The remote-control receiver of a driverless field machine sits between two leaning tubes of the left handrail. It needs a support there.

Datum: the lower screw point on the rear tube. x runs forward and z up, in the plane that touches both 25 mm tubes on their inner side.

- Screw points on the tubes, for 4.8 mm tapping screws: (0, 0) and (−11, 70) on the rear tube, (315, 0) and (291, 70) on the front tube.
- The receiver weighs 0.6 kg. Its back is 150 mm long and 170 mm high, with M6 threads at (57, 35) and (157, 35). Their bolts come from behind.
- Jolts reach 5 g.
- People hold the handrail, so no edge may cut a hand.
- Outdoors, with rain and mud.
- 300 a year.

A flat piece does this job, since both tubes touch one plane. I cut it by laser from 2 mm S235, break its edges on both sides for the hands on the rail, and powder coat it.

The two ends follow the lean of the tubes and reach 9 mm past their centre lines. The plate therefore covers the screw points without sticking out beyond the tubes. It is 115 mm high, enough for the four screws and both receiver bolts. The receiver is stiff and may stand over the top and bottom edges.

At 5 g the receiver pulls with 30 N. On a 315 mm span that gives at most 2.4 N m, or about 33 MPa across a bolt hole, so 2 mm is ample.

The tapping screws pass through 5.5 mm holes. These give only 0.35 mm of play each way, and a welded handrail spreads by 1 mm or more. The 3.8 mm pilot holes in the tubes must therefore be marked through the plate and drilled after the handrail is welded. The receiver's holes are 6.6 mm. All corners are rounded to 5 mm.

The part in FreeCAD (millimetres):

```python
"""Radio plate. x runs forward and y up; the brief's datum lies at (63.3, 1475), and the face at z = 0 lies on the tubes."""

import FreeCAD as App
import Part
from FreeCAD import Vector

CLEAR = {3: 3.4, 4: 4.5, 5: 5.5, 6: 6.6, 8: 9, 10: 11, 12: 13.5, 16: 17}  # ISO 273
TAPPING_CLEAR = 5.5
RAIL = (40, 60, 6)
RAIL_Z = 670
RAIL_TOP = RAIL_Z + RAIL[1] / 2
BEARER = RAIL
DECK_UNDER = RAIL_TOP + BEARER[1]
TWO_BOLTS = [(-50, 0), (50, 0)]
TUBE = (25, 2, 50)
STEP_Z = DECK_UNDER - TUBE[0] / 2
HANDRAIL = [(115, 915), (125, 1090), (28, 1695), (305, 1695), (555, 940), (738, 715), (811, 443), (1148, 443), (1182, STEP_Z)]
PANEL_Z = 1450
PANEL_SCREW_Z = (1475, 1545)
RADIO_AT = (170, 1510)


def rail_x(k, z):
    """Where the handrail's run k crosses a height."""
    (x0, z0), (x1, z1) = HANDRAIL[k:k + 2]
    return x0 + (x1 - x0) * (z - z0) / (z1 - z0)


def panel_screws():
    return [(rail_x(k, z), z) for k in (1, 3) for z in PANEL_SCREW_Z]


def box_bolts(at):
    return [(at[0] + x, at[1]) for x, _ in TWO_BOLTS]


def make_radio_plate():
    t = 2
    corners = [Vector(rail_x(k, z) + 9 * (k - 2), z, 0) for k, z in ((1, PANEL_Z), (3, PANEL_Z), (3, 1565), (1, 1565))]
    plate = Part.Face(Part.makePolygon(corners + corners[:1])).extrude(Vector(0, 0, t))
    uprights = [e for e in plate.Edges if e.BoundBox.ZLength > t / 2]
    plate = plate.makeFillet(5, uprights)
    holes = [
        Part.makeCylinder(d / 2, t + 2, Vector(x, y, -1))
        for d, points in ((CLEAR[6], box_bolts(RADIO_AT)), (TAPPING_CLEAR, panel_screws()))
        for x, y in points
    ]
    return plate.cut(holes)


result = make_radio_plate()
Part.show(result)
```
